This rod makes a toy robot's left arm swing with its left leg.

All positions are from the hip axis in the robot's middle plane: x to its left, y back, z up. The lower pin is steel, 3 mm, along x, through (18.9, 15, 0). It rises and falls 3.4 mm. Along it you have the space from x = 14.4 to 21.1. The upper pin belongs to an acetal crank: 4.6 mm across, 2.8 mm long, centred on (26.7, -18, 87.4). Its axis rises outward by 15°, and it ends at a shoulder of the crank, 6.8 mm across, and at a 6 mm washer. The crank swings 11° each way on an 18 mm radius.

The body's side wall has its inner face at x = 21.7 up to about 18 mm above the hip; above that the body is wider.

A clutch limits the force to 20 N, push or pull, at one or two cycles a second. Nobody will oil it. Annual need: 100,000.

Acetal runs dry on a steel pin, and injection moulding gives both eyes and all the bends in one piece. But the upper pin is acetal too, and plain acetal on acetal wears and squeaks when dry. The rod is therefore moulded in a silicone-lubricated acetal, which runs dry on both pins and is nearly as stiff.

The bar is 3.6 mm thick and 5 mm wide. Over 94 mm between pins it buckles near 55 N, against 20 N.

Seen from the front, it first goes straight up for 20 mm, which keeps its outer face 1 mm from the side wall. Then it leans outward. The last 12.5 mm runs square to the upper pin, so the upper eye sits flat on the tilted crank. The bend stands about 4 mm off the line between the pins, which adds 20 x 4.3 / 9.9 = 9 MPa.

The lower eye is 5.4 mm long, with a 3.25 mm bore and wide lead-ins. The upper eye is 2.6 mm thick, 0.1 mm free at each face. The bar thins toward it, and over the last 5 mm below the pin's axis it is 2.5 mm thick, measured square to the eye's faces. If it thinned evenly all the way to the axis, it would still be 2.76 mm thick under the rims of washer and crank shoulder, about 3 mm below the axis. That would leave 0.04 mm of the 0.2 mm, and the joint could bind.

The upper eye's hole is 4.84 mm at the middle and flares 16.8° both ways, so that cores drawn along x leave it with 1.8° of draft although it is tilted by 15°. The rod itself leans only about 0.5° on the pin as leg and crank swing in different planes.

The model, in CadQuery:

```python
"""Left pushrod, of silicone-lubricated acetal. Z is measured from the floor here: the hip axis is at Z = 178."""

import math
import cadquery as cq

DRAFT = 1.8  # degrees
LARGE, SMALL = 2.6, 2.3  # thread-forming screws
HIP_Z = 178
SHOULDER_X, SHOULDER_Z, SHOULDER_TILT = 40, 269, 15


def tan(degrees):
    return math.tan(math.radians(degrees))


def polar(r, degrees, about=(0, 0)):
    return about[0] + r * math.cos(math.radians(degrees)), about[1] + r * math.sin(math.radians(degrees))


BOSS = {LARGE: 5.2, SMALL: 4.6}

tilt = math.radians(SHOULDER_TILT)
shoulder_axis = cq.Plane(
    origin=(SHOULDER_X, 0, SHOULDER_Z),
    xDir=(math.cos(tilt), 0, math.sin(tilt)),
    normal=(-math.sin(tilt), 0, math.cos(tilt)),
)

LEG_PIN = 3
DRIVE_PIN = (15, HIP_Z)  # y and z of the lower pin
CRANK_R = 18
CRANK_PIN_Z = (-12.4, -15.2)
ROD_X, ROD_T, ROD_W, ROD_EYE_X = 18.9, (3.6, 3.6, 3.6, 2.6, 2.6), 5, (15.5, 20.9)  # its thickness at each point of its path
ROD_EYE = shoulder_axis.toWorldCoords((sum(CRANK_PIN_Z) / 2, -CRANK_R, 0))
ROD_PATH = [
    (ROD_X, HIP_Z),
    (ROD_X, HIP_Z + 20),
    *(polar(s, SHOULDER_TILT - 90, (ROD_EYE.x, ROD_EYE.z)) for s in (12.5, 5)),
    (ROD_EYE.x, ROD_EYE.z),
]  # its last 5 mm are evenly thin, to clear the rims of washer and crank shoulder


def rod_bore():
    """The upper eye's hole flares both ways, so that cores drawn along X can leave it although it is tilted."""
    r, middle, flare = BOSS[SMALL] / 2 + 0.12, sum(CRANK_PIN_Z) / 2, 2 * tan(SHOULDER_TILT + DRAFT)
    return (
        cq.Workplane(shoulder_axis)
        .center(0, -CRANK_R)
        .polyline([(middle - 2, 0), (middle - 2, r + flare), (middle, r), (middle + 2, r + flare), (middle + 2, 0)])
        .close()
        .revolve(360, (0, 0, 0), (1, 0, 0))
    )


def bar(x, z, thick):
    """The rod's cross-section at one point of its path."""
    y = DRIVE_PIN[0] + (ROD_EYE.y - DRIVE_PIN[0]) * (z - HIP_Z) / (ROD_EYE.z - HIP_Z)
    t, w = thick / 2, ROD_W / 2
    points = [(0, -w), (t, 0.1 - w), (t, w - 0.1), (0, w), (-t, w - 0.1), (-t, 0.1 - w)]
    return cq.Wire.makePolygon([cq.Vector(x + u, y + v, z) for u, v in points], close=True)


def make_left_pushrod():
    x0, x1 = ROD_EYE_X
    rod = cq.Workplane(obj=cq.Solid.makeLoft([bar(x, z, thick) for (x, z), thick in zip(ROD_PATH, ROD_T)], True))

    lower_eye = (
        cq.Workplane("XY", origin=(0, *DRIVE_PIN))
        .polyline([(x0, 0), (x0, 3.15), (ROD_X, 3.25), (x1, 3.2), (x1, 0)])
        .close()
        .revolve(360, (0, 0, 0), (1, 0, 0))
    )

    # The upper eye lies along X, between faces square to the shoulder axis
    faces = (
        cq.Workplane(shoulder_axis)
        .center(sum(CRANK_PIN_Z) / 2, -CRANK_R)
        .box(CRANK_PIN_Z[0] - CRANK_PIN_Z[1] - 0.2, 20, 20)
    )
    upper_eye = cq.Workplane("YZ", origin=ROD_EYE.toTuple()).circle(9 / 2).extrude(5, both=True).intersect(faces)

    # The lower hole has a lead-in at both ends
    r, lead = (LEG_PIN + 0.25) / 2, 0.7
    pin_bore = (
        cq.Workplane("XY", origin=(0, *DRIVE_PIN))
        .polyline([(x0, 0), (x0, r + lead), (x0 + lead, r), (x1 - lead, r), (x1, r + lead), (x1, 0)])
        .close()
        .revolve(360, (0, 0, 0), (1, 0, 0))
    )

    return rod.union(lower_eye).union(upper_eye).cut(rod_bore()).cut(pin_bore)


result = make_left_pushrod()
```
